Cross shaft of a small tracked robot. Datum: the robot's middle plane, x along the shaft.

- Bearings: two bushes with 3.01 mm bore, chamfered 0.2 mm at its ends, from x = ±12.8 to ±16.8. They must also locate the shaft endways, with some play.
- Gear: x = 9.1 to 12.6 on the + side, drives the shaft with up to 0.03 N m.
- Track wheel on the + side: hub from x = 17.2 to 23.2, turns with the shaft.
- Wheel on the - side: same place mirrored, 3.16 mm bore, turns freely and the other way at times.
- Neither wheel may come off. Ends no further out than x = ±26.
- The shaft is pushed in from one side, through the gear.
- Speed about 330 rpm. Load on one wheel, at its track's middle (x = ±21.2): up to 3.2 N of weight and 5 N of level pull from its track. Hair and damp are about.
- 120,000 a year.

Free-cutting steel turns fast at this number, and nickel plating guards it from damp. The shaft is 50 mm long. Its journals are 2.97 mm, which leaves 0.04 mm in the bushes.

The middle is 4 mm thick and ends at x = ±12.65. Its shoulders meet the bushes with 0.3 mm of end play in all, so no collars are needed. The chamfer at both ends of the middle is only 0.1 mm. One of 0.3 mm, as at the shaft's ends, would leave the shoulders 3.4 mm across, and the bushes' chamfered bores open to 3.41 mm, so only an edge would bear. With 0.1 mm the shoulders are 3.8 mm across and bear on a ring 0.2 mm wide. The thicker middle also lets the gear slip over the journal before it is pressed on.

Flats carry the torque: 3.6 mm over the flat at the gear and 2.5 mm at the driven wheel. The other end stays round, so its wheel turns freely. A groove of 2.3 mm outside each hub takes an E-clip.

Torsion in the journal is 16 x 30 / (3.14 x 2.97³) = 6 MPa. Weight and pull together make 5.9 N at the track's middle, 4.4 mm outside the bush, and bend it with 32 x 26 / (3.14 x 2.97³) = 10 MPa. Both are small for steel.

The model, in FreeCAD:

```python
"""Axle. It lies along z here, which is the brief's x; 0 is the robot's middle plane."""

import FreeCAD as App
import Part
from FreeCAD import Vector

TRACK_X = 17.2
HUB_L = 6
AXLE_D, AXLE_MID_D, AXLE_END, END_PLAY, END_FLAT, MID_FLAT = 3, 4, 25, 0.3, 2.5, 3.6
JOURNAL_D = AXLE_D - 0.03
CLIP_GROOVE, CLIP_T, CLIP_X = 2.3, 0.6, TRACK_X + HUB_L + 0.2  # DIN 6799 2.3
BUSH_L = 4
BUSH_FLANGE_T = 1.5
BUSH_X = 15.3
BUSH_END = BUSH_X + BUSH_FLANGE_T - BUSH_L
AXLE_SHOULDER = BUSH_END - END_PLAY / 2
GEAR_X = 9.1


def block(x0, x1, y0, y1, z0, z1):
    return Part.makeBox(x1 - x0, y1 - y0, z1 - z0, Vector(x0, y0, z0))


def circles(shape):
    return [e for e in shape.Edges if isinstance(e.Curve, Part.Circle)]


axle = Part.makeCylinder(JOURNAL_D / 2, 2 * AXLE_END, Vector(0, 0, -AXLE_END))
axle = axle.fuse(Part.makeCylinder(AXLE_MID_D / 2, 2 * AXLE_SHOULDER, Vector(0, 0, -AXLE_SHOULDER))).removeSplitter()
axle = axle.makeChamfer(0.1, [e for e in circles(axle) if e.Curve.Radius > AXLE_D / 2])  # small: the shoulders must reach past the bushes' chamfered bores
axle = axle.makeChamfer(0.3, [e for e in circles(axle) if abs(e.CenterOfMass.z) > AXLE_END - 0.1])
for z in (CLIP_X, -CLIP_X - CLIP_T - 0.05):  # for the E-clips
    groove = Part.makeCylinder(CLIP_GROOVE / 2 + 1, CLIP_T + 0.05, Vector(0, 0, z))
    groove = groove.cut(Part.makeCylinder(CLIP_GROOVE / 2, CLIP_T + 0.05, Vector(0, 0, z)))
    axle = axle.cut(groove)
axle = axle.cut(block(-3, 3, END_FLAT - JOURNAL_D / 2, 3, TRACK_X, AXLE_END + 1))
axle = axle.cut(block(-3, 3, MID_FLAT - AXLE_MID_D / 2, 3, GEAR_X, AXLE_SHOULDER + 1))

result = axle.removeSplitter()
Part.show(result)
```
